- Spring for a quick-change nozzle lock: it presses three steel balls inward into a groove in the nozzle's shank.
- Heights from the holder's lower end. Holder: 9 mm across up to 7.5, then 9.5 across.
- Balls: 2.5 mm, 120° apart, centred at 3.7 mm. They stand 0.55 mm out of the holder when the nozzle is locked, and about 1 mm while it is being pushed in.
- The nozzle must come out with a pull by hand, without tools, and stay in during fast lifts.
- A set screw in the holder's side must stay reachable; its edge is at 14.8 mm.
- Turns with the holder at 600 rpm. Indoors; 1,000 a year.

A soft ring can press all three balls at once and hold itself on by its own stretch, so no groove or fastener is needed. Silicone keeps its elasticity under constant stretch, and standard tube only has to be cut to length with a blade.

I take 8 × 11 mm tube of 60 Shore A. On the holder's 9 mm nose it is stretched by 12.5%, and over the 9.5 mm part by 19%, which keeps it from creeping off. The 1.5 mm wall bulges over the balls and gives the extra half millimetre that they need as a nozzle goes in. I estimate that this holds the nozzle with some 7 N, an easy pull by hand; the figure is to be tested on real nozzles.

The length is 10.4 mm. That covers the balls well on both sides, reaches past the step at 7.5, and ends 4.4 mm below the set screw.

The model, in CadQuery:

```python
"""Sleeve."""

import cadquery as cq

SLEEVE_BORE, SLEEVE_D, SLEEVE_H = 8, 11, 10.4  # 60 Shore A tube, as cut; stretched over the holder and the balls, it holds the nozzle with some 7 N

inside = SLEEVE_BORE
outside = SLEEVE_D
height = SLEEVE_H

result = cq.Workplane("XY").circle(outside / 2).circle(inside / 2).extrude(height)
```
